Printed artwork has to cover the top of a game's control deck without lifting under rubbing thumbs. Measured from the middle of the rear edge, the flat area is 84.5 wide and runs forward to a bowed front edge of 87.6 radius, 39.2 mm out at the middle; beyond it the deck's edges are rounded. The deck has a 13.8 mm opening for the stick at (-24, -17), two of 10.4 mm at (8, -24) and (27.5, -14.5), and three of 3.9 mm at (0, -6) and (±11.5, -6), all with moving parts in them; 100,000 labels a year.

Thumbs catch any edge that stands up, so the label must lie wholly on the flat. It is self-adhesive PET film, 0.2 mm thick, cut on a steel-rule die.

Its outline follows the deck's, 83.4 mm wide and 38.7 mm out at the middle, and stops 0.5 mm short of the edge rounds, because film bent over them would peel. With a gap under 0.1 mm, a label laid 0.3 mm off would run about 0.2 mm onto a round; with 0.5 mm, it still ends 0.2 mm short of it. It begins 0.5 mm in front of the rear edge. The front corners are rounded 1 mm.

Each hole is larger than the opening under it: 14.5 for the stick, 11 for the two buttons and 4.5 for the three keys. That leaves about 0.3 mm all round, so a label laid slightly off still doesn't touch a moving part.

CAD program (CadQuery, mm):

```python
"""Deck label."""

import math

import cadquery as cq

EDGE_R = 2.5
DECK_W = 90
DECK_SIDE = 30
DECK_MID = 42
BOW_R = ((DECK_W / 2) ** 2 + (DECK_MID - DECK_SIDE) ** 2) / (2 * (DECK_MID - DECK_SIDE))
STICK, ACTIONS, FUNCTION_Y, FUNCTION_PITCH = (-24, -17), [(8, -24), (27.5, -14.5)], -6, 11.5
FUNCTIONS = [(k * FUNCTION_PITCH, FUNCTION_Y) for k in (-1, 0, 1)]
ACTION_D = 10
FUNCTION_D = 3.5
LABEL_T = 0.2
SKIRT_HOLE = 14.5


def deck_sheet(inset=0.0, rear=0.0, thickness=LABEL_T):
    half_w = DECK_W / 2 - inset
    side_y = BOW_R - DECK_MID - math.sqrt((BOW_R - inset) ** 2 - half_w**2)
    return (
        cq.Workplane("XY")
        .moveTo(-half_w, rear)
        .lineTo(half_w, rear)
        .lineTo(half_w, side_y)
        .threePointArc((0, inset - DECK_MID), (-half_w, side_y))
        .close()
        .extrude(thickness)
        .edges("|Z")
        .edges("<Y")
        .fillet(max(3 - inset, 1))
    )


# Sides and front stay 0.5 short of the deck's edge rounds, for a label laid slightly off
label = deck_sheet(EDGE_R + 0.8, rear=-0.5)
for spots, d in (([STICK], SKIRT_HOLE), (ACTIONS, ACTION_D + 1), (FUNCTIONS, FUNCTION_D + 1)):
    label = label.cut(cq.Workplane("XY").pushPoints(spots).circle(d / 2).extrude(LABEL_T))

result = label
```
